This part keeps a 24 V coil electrically apart from the steel floor of the groove it sits in. The groove is a flat-bottomed ring: 42 mm diameter inside, 88 mm outside, with 0.4 mm fillets in both bottom corners. The coil's bobbin stands on top with a flange from 43.4 to 78 mm diameter, notched at one side, so wire and cable can hang past its edge toward the floor.

Allow no more than 0.5 mm of height. The coil gives off 15 W, much of it downward, and may reach about 110 °C. The assembly is tested at 500 V and then filled with resin, which holds everything in place. The only load is the coil's weight, about 0.35 kg. Quantity: 3,000 a year.

A flat ring of polyester film does this, cut on a steel-rule die. Film of 0.2 mm withstands far more than the 500 V test and is thin enough to pass heat: even if all 15 W went down through the 3,300 mm² under the flange, at 0.2 W/mK the drop would be under 5 K.

The ring is 43 mm inside and 87 mm outside. Centred, that leaves 0.5 mm to each wall of the groove, just more than the 0.4 mm fillets. Nothing centres it, so after 0.1 mm of sliding an edge can turn up a fillet; the flange stands clear of both fillets, and the film under it still lies flat. It reaches 4.5 mm past the flange when centred, and at least 3.8 mm when the film has slid by 0.5 mm and the bobbin by its 0.2 mm of play the other way. So it covers the floor where a loop of wire could touch it, but for a strip up to 1 mm wide along the rim; there, as on the rim itself, a wire that touches has only its enamel, and the resin would set it in that place. So any loop of wire must hang clear of the rim before the resin goes in. It needs no fixing: the bobbin traps it until the resin sets.

The part in CadQuery (millimetres):

```python
"""Floor insulator. Polyester film between the groove's floor and the bobbin

Drawn in its place: the origin is the middle of the steel pot's back, BACK_T below the groove's floor, with z toward the bobbin.
"""

import cadquery as cq

BACK_T = 12
FILM_T = 0.2
FILM_BORE = 43
FILM_D = 87

result = (
    cq.Workplane("XY")
    .workplane(offset=BACK_T)
    .circle(FILM_D / 2)
    .circle(FILM_BORE / 2)
    .extrude(FILM_T)
)
```
